- Fixed axle of a small two-wheeled table; the wheels turn on it and it does not turn in its seat.
- All positions are from its middle, along its length.
- Seat: a 12.03 mm bore, 25.4 mm long, centred on the middle. A 3 mm spring pin crosses bore and axle there, horizontally.
- Wheels: centred at 152 mm each side, on ball bearings bored 12.05 mm.
- Set collars: four, 12 mm wide and 22 mm across, bored 12.02 mm, centred at 115.9 and 188.1 mm each side. Each has one M6 x 6 screw, entering from above, which should not stand proud. Each collar needs about 1 mm of adjustment either way.
- Worst load: 10 N m of bending at the seat's face, when a 30 N push along the axle leaves the whole table on one wheel.
- Indoors, dry. Quantity: 25 a year.

Every bore on this axle suits 12 mm bar, so I use ground C45 at its stock size, h8, and leave the ground surface alone. The 10 N m gives about 60 MPa, far below yield.

The bar is sawn to 393 mm, which leaves 2.4 mm standing out of each outer collar. The ends are faced and chamfered 0.8 mm to lead into the bearings.

Four flats are milled on the upper side, one under each collar screw. They are 1 mm deep, so a 6 mm screw ends level with the collar's outside. They are 8 mm long, which gives an M6 screw its 1 mm of adjustment each way. They also show which way up the axle goes when its pin hole is lined up. That hole is 3 mm, drilled through the middle at right angles to the flats' facing.

The part in build123d (millimetres):

```python
"""Axle. A length of ground bar along x, origin in its middle."""

from build123d import *

TRACK = 304
END_PLAY = 0.2  # of each wheel between its collars
ROD_LEAD = 0.8  # lead-in of rod ends
AXLE_FLAT_DEPTH = 1  # the flats clock the axle and let the collars' screws lie flush
FLAT_L = 8  # each collar can be set 1 mm either way
AXLE_D = 12
AXLE_L = 393
AXLE_PIN = (3, 24, 0.6)  # the seat's spring pin: diameter, length, wall
BEARING_FACE_Z = 29  # of the inner ring
SHIM_T = 1
COLLAR_W = 12
COLLAR_Z = BEARING_FACE_Z + END_PLAY / 2 + SHIM_T + COLLAR_W / 2
COLLAR_XS = [side * TRACK / 2 + way * COLLAR_Z for side in (-1, 1) for way in (-1, 1)]


def circles(part, d):
    """The circular edges of that diameter."""
    return part.edges().filter_by(GeomType.CIRCLE).filter_by(lambda e: abs(2 * e.radius - d) < 1e-3)


with BuildPart(Plane.YZ) as axle:
    Cylinder(AXLE_D / 2, AXLE_L, rotation=(0, 0, -90))
    chamfer(circles(axle, AXLE_D), ROD_LEAD)
    with Locations(*[(0, AXLE_D - AXLE_FLAT_DEPTH, x) for x in COLLAR_XS]):
        Box(AXLE_D, AXLE_D, FLAT_L, mode=Mode.SUBTRACT)
    with Locations(Rot(0, 90, 0)):
        Hole(AXLE_PIN[0] / 2)

result = axle.part
```
